- Fixed beam of an air bearing stage; a carriage floats round its two outer wings. 200 a year, at 20 ± 2 °C.
- Datum: middle of the underside, on lapped granite with M5 inserts at y ±50, 65 mm pitch, and two 5 mm dowels at x ±113, y 47.
- Aluminium carriage, 185 long, 262 mm of travel, over 5 mm to spare at each end. Its bearing faces lie at y ±93.508, z 47.011, and z 16.989 reaching in to y ±69.5. Gaps: 8 µm at the sides, 11 µm elsewhere.
- Each lower film, y 70 to 92, pushes up with at most 2.0 kN; each side film pushes inward with at most 2.7 kN, at z 32.
- Magnet track: y −33 to 8, standing at z 21; nine M3 at y −28, 48 mm pitch.
- Moving stop dog: out to y −55. Stop blocks: M5 at x ±142.5 and ±154.5, y −49.
- Scale, 2 mm thick: y 55 to 57, z 27 to 42.
- End plates: M5 at y ±77.5, z 32.5 and y ±35.5, z 12.5.

The carriage is aluminium, so the guide is too: 6061-T6 keeps the gaps steady as the room warms. One open, constant section suits extrusion at 200 a year; milling, grinding and lapping finish it.

- Length: 185 + 262 + 2 × 5.5 = 458 mm.
- The 114 mm trough just takes the dog on one side and the scale on the other. Its floor is 21 mm thick, to the track's height.
- The foot is 136 mm wide, 1.5 mm clear of the carriage's lower lips.
- The wings are 30 mm thick. The neck between trough and foot is thinnest, 11.5 mm: (2.0 kN × 18.5 mm + 2.7 kN × 13 mm) / (185 × 11.5² / 6 mm³) is about 18 MPa, so stiffness governs, not strength.
- Undercuts of 2 × 0.5 mm at the wing roots let the wheel and lap run out.
- Chamfers of 0.5 mm at both ends lead the carriage on.
- A 1 mm ledge at z 27 sets the scale's height.
- One bolt row has seven holes, the other five, because the stop blocks cover its ends.

The part in CadQuery (millimetres):

```python
"""Guide."""

import cadquery as cq

# ISO threads with the holes that take their ISO 4762 heads
M3_D, M3_PITCH = 3, 0.5
M5_D, M5_PITCH, M5_CLEARANCE, M5_COUNTERBORE = 5, 0.8, 5.5, 10
GUIDE_L, GUIDE_W, GUIDE_H, WING_T, TROUGH_W, FLOOR_T = 458, 187, 47, 30, 114, 21
FOOT_W, GUIDE_CHAMFER = 136, 0.5
UNDERCUT_W, UNDERCUT_DEPTH = 2, 0.5  # wheel and lap run out here, at the root of each wing
WING_Z = GUIDE_H - WING_T
BOLT_PITCH, BOLT_Y, DOWEL_D, DOWEL_X, DOWEL_Y = 65, 50, 5, 113, 47
END_SCREWS = [(-77.5, 32.5), (-35.5, 12.5), (35.5, 12.5), (77.5, 32.5)]
SECTIONS = 3
TRACK_Y = -33
SPINE_W = 10
GROUP_PITCH = 48
STOP_Y = -49
STOP_X = 202.5
TOE_SCREW_X = (-60, -48)
SCALE_H = 15
SCALE_Z = 34.5
LEDGE_W = 1
LEDGE_Z = SCALE_Z - SCALE_H / 2


def row(count, pitch, middle=0):
    return [middle + (i - (count - 1) / 2) * pitch for i in range(count)]


def guide_section():
    """The corners (y, z) of the guide."""
    half = [(FOOT_W / 2, 0), (FOOT_W / 2, WING_Z), (GUIDE_W / 2, WING_Z),
            (GUIDE_W / 2, GUIDE_H), (TROUGH_W / 2, GUIDE_H), (TROUGH_W / 2, FLOOR_T)]
    return half + [(-y, z) for y, z in reversed(half)]


guide = (
    cq.Workplane("YZ")
    .polyline(guide_section()).close()
    .extrude(GUIDE_L / 2, both=True)
    .edges("|X").edges("<Z or >Z or <Y or >Y")
    .chamfer(GUIDE_CHAMFER)
)

# each way has a lead-in for the carriage
for x in row(2, GUIDE_L):
    for side in (-1, 1):
        for y, z, way in ((TROUGH_W / 2, GUIDE_H, (0, side, 0)),
                          (FOOT_W / 2, WING_Z, (0, side, 0)),
                          (GUIDE_W / 2, 0, (0, 0, 1))):
            lead_in = (
                cq.Workplane(cq.Plane(origin=(x, side * y, z), xDir=(1, 0, 0), normal=way))
                .polygon(4, 2 * GUIDE_CHAMFER)
                .extrude(GUIDE_W)
            )
            guide = guide.cut(lead_in)

ledge = (
    cq.Workplane("XY", origin=(0, (TROUGH_W - LEDGE_W) / 2, FLOOR_T))
    .rect(GUIDE_L, LEDGE_W)
    .extrude(LEDGE_Z - FLOOR_T)
)
undercuts = (
    cq.Workplane("XY", origin=(0, 0, WING_Z))
    .pushPoints([(0, y) for y in row(2, FOOT_W + UNDERCUT_W)])
    .rect(GUIDE_L, UNDERCUT_W)
    .extrude(UNDERCUT_DEPTH)
)
guide = guide.union(ledge).cut(undercuts)

guide = (
    guide.copyWorkplane(cq.Workplane("XY", origin=(0, 0, FLOOR_T)))
    # base bolts: ISO 4762 M5 into the machine's granite
    .pushPoints([(x, BOLT_Y) for x in row(7, BOLT_PITCH)] + [(x, -BOLT_Y) for x in row(5, BOLT_PITCH)])
    .cboreHole(M5_CLEARANCE, M5_COUNTERBORE, 8)
    # base dowels: ISO 2338 5 m6
    .pushPoints([(-DOWEL_X, DOWEL_Y), (DOWEL_X, DOWEL_Y)])
    .hole(DOWEL_D)
    # track
    .pushPoints([(x, TRACK_Y + SPINE_W / 2) for x in row(3 * SECTIONS, GROUP_PITCH)])
    .cboreHole(M3_D - M3_PITCH, M3_D, 6.5, 6.5 + 3 * M3_PITCH)
    # stop blocks
    .pushPoints([(end * (STOP_X + x), STOP_Y) for end in (-1, 1) for x in TOE_SCREW_X])
    .cboreHole(M5_D - M5_PITCH, M5_D, 10, 10 + 3 * M5_PITCH)
    # front plate
    .copyWorkplane(cq.Workplane("ZY", origin=(-GUIDE_L / 2, 0, 0)))
    .pushPoints([(z, y) for y, z in END_SCREWS])
    .cboreHole(M5_D - M5_PITCH, M5_D, 11, 11 + 3 * M5_PITCH)
    # rear plate
    .copyWorkplane(cq.Workplane("YZ", origin=(GUIDE_L / 2, 0, 0)))
    .pushPoints(END_SCREWS)
    .cboreHole(M5_D - M5_PITCH, M5_D, 11, 11 + 3 * M5_PITCH)
)

result = guide
```
